- Turns one row of four needle claws in a sack gripper.
- Datum: the middle of the row.
- Bearings: two P204 pillow blocks with 20 mm bores, centred 140 mm either side. Their inner rings reach 18.3 mm inwards and 12.7 mm outwards, and are held by grub screws.
- On the shaft: a lever, 10 mm thick, at the middle; claw arms, 8 mm thick, at ±35 and ±105 mm. All have 20 mm bores with 6 mm keyways and must keep the same angle.
- Drive: a cylinder pushes 482 N on the lever, up to 78 mm from the axis, through 80° and back, about six times a minute. The four claws carry a quarter of a 50 kg sack.
- Room: the gripper's side plates end 160 mm from the middle.
- Dust and sack fibres. Four per gripper, 800 a year.

The bearing blocks set the diameter at 20 mm. As a check, 482 N in the middle of a 280 mm span gives 34 N m and the sack about 4 N m more, or 60 MPa in the section that the keyway leaves under the lever. C45 bright bar carries that easily, and the shaft sags only about 0.19 mm.

It is faced, chamfered 0.8 mm at both ends and ground to 19.98 mm, so five keyed pieces and two bearings slide on by hand.

One keyway, 226 mm long, 6 mm wide and 3.5 mm deep, serves the lever and all four claws. A single key then holds them at one angle, which separate keyways would do only as well as they were indexed. It ends at 113 mm, past the outer claw's face at 109 mm and short of the bearing ring at 121.7 mm, so the grub screws bite on a full round.

At 318 mm long, the shaft stands 6 mm out of each bearing and stays inside the side plates.

The part in OpenSCAD (millimetres):

```openscad
// Claw shaft.

$fn = 96;

LEAD_IN = 0.8;

SLIP = 0.02;  // comes off a shaft that slides into an H7 bore
KEY = 6;
KEY_SHAFT = 3.5;

CLAW_SHAFT_D = 20;
CLAW_SHAFT_L = 318;
CLAW_KEY_L = 226;

// A round about Z, centred, with a chamfer at both ends.
module shaft(d, l, lead_in) {
    r = d / 2;
    rotate_extrude()
        polygon([
            [0, -l / 2],
            [r - lead_in, -l / 2],
            [r, -l / 2 + lead_in],
            [r, l / 2 - lead_in],
            [r - lead_in, l / 2],
            [0, l / 2]
        ]);
}

// A milled flat, step or slot, cut down from `high` above it.
module flat(w, h, high, r) {
    linear_extrude(high)
        offset(r)
            square([w - 2 * r, h - 2 * r], center = true);
}

difference() {
    shaft(CLAW_SHAFT_D - SLIP, CLAW_SHAFT_L, LEAD_IN);

    // keyway along the shaft, open towards +y
    translate([0, CLAW_SHAFT_D / 2 - KEY_SHAFT, 0])
        rotate([-90, 0, 0])
            flat(KEY, CLAW_KEY_L, KEY_SHAFT, KEY / 2 - 0.01);
}
```
